The driven wheels of a small toy car need tyres, two to a car and 60,000 a year. The axle's centre is 8 mm above the floor.

The plastic hub has a drum 11 mm across and 4.3 mm long, starting 9.2 mm from the turret's middle. Six ribs, 1 mm wide and 0.6 mm high, stand along it. Outside the drum a boss, 4.8 mm across, goes on to 14.7 mm. The tyre is pushed on from outside and must not turn on the drum or creep off inward.

The turret's wall is at 8.2 mm, and the edge of its tray, low down, at 8.5 mm. The wheels also pass through a 34 mm round hole when the car is built. The turret is held in the middle of the hole for this, and then moves 4 mm aside to its place.

One tyre may have to pass 118 N mm before it skids. The floor is smooth and may be dusty, and grip is what moves the car.

Grip on a smooth floor asks for soft rubber, so the tyre is press moulded in natural rubber. The axle's height sets the diameter at 16 mm.

The bore is 10.6 mm, so it stretches by 0.4 mm over the drum and holds itself on. Friction alone isn't trusted with the torque: six keyways take the drum's ribs. At 118 N mm each rib carries about 3.4 N on 0.6 × 4 mm, or 1.4 MPa.

A side wall, 1.1 mm thick, closes the outer face down to the 4.8 mm boss. It stops on the drum's end and keeps the tyre from creeping inward. With it the tyre is 5.4 mm wide and ends 14.6 mm out. Its corners, chamfered by 0.4 mm, pass the 34 mm hole with about 0.5 mm to spare.

The tread has 48 fine grooves across it, about 0.2 mm deep, which give dust somewhere to go. Two shallow rings mark the outer face.

The model, in FreeCAD:

```python
"""Tyre. z = 0 is its inner face, 9.2 mm from the turret's middle, and +z points outward."""

import FreeCAD as App
import Part
from FreeCAD import Vector

TYRE_D, TYRE_W, TYRE_SIDE, TYRE_RIBS, TYRE_STRETCH = 16, 5.4, 1.1, 48, 0.4
TYRE_EDGE = 0.4
DRUM_D = 11
HUB_D = 4.8
KEYS, KEY_W, KEY_H = 6, 1, 0.6  # ribs on the drum that drive the tyre


def polar(shape, count):
    """Copies of the shape around z, the first one half a step from +x."""
    return [shape.rotated(Vector(0, 0, 0), Vector(0, 0, 1), (i + 0.5) * 360 / count) for i in range(count)]


def drum_keys(height):
    key = Part.makeBox(2 * KEY_H, KEY_W, height, Vector(DRUM_D / 2 - KEY_H, -KEY_W / 2, 0))
    key = key.makeFillet(0.3, [e for e in key.Edges if e.BoundBox.ZLength > height / 2])
    return polar(key, KEYS)


tyre = Part.makeCylinder(TYRE_D / 2, TYRE_W)
tyre = tyre.makeChamfer(TYRE_EDGE, [e for e in tyre.Edges if isinstance(e.Curve, Part.Circle)])
groove = Part.makeCylinder(0.27, TYRE_W, Vector(TYRE_D / 2 + 0.05, 0, 0))
tyre = tyre.cut(polar(groove, TYRE_RIBS))
tyre = tyre.cut(Part.makeCylinder((DRUM_D - TYRE_STRETCH) / 2, TYRE_W - TYRE_SIDE))
tyre = tyre.cut(drum_keys(TYRE_W - TYRE_SIDE))
tyre = tyre.cut(Part.makeCylinder(HUB_D / 2, TYRE_W))
for radius in (3.8, 5.4):
    tyre = tyre.cut(Part.makeTorus(radius, 0.28, Vector(0, 0, TYRE_W + 0.1)))

result = tyre.removeSplitter()
Part.show(result)
```
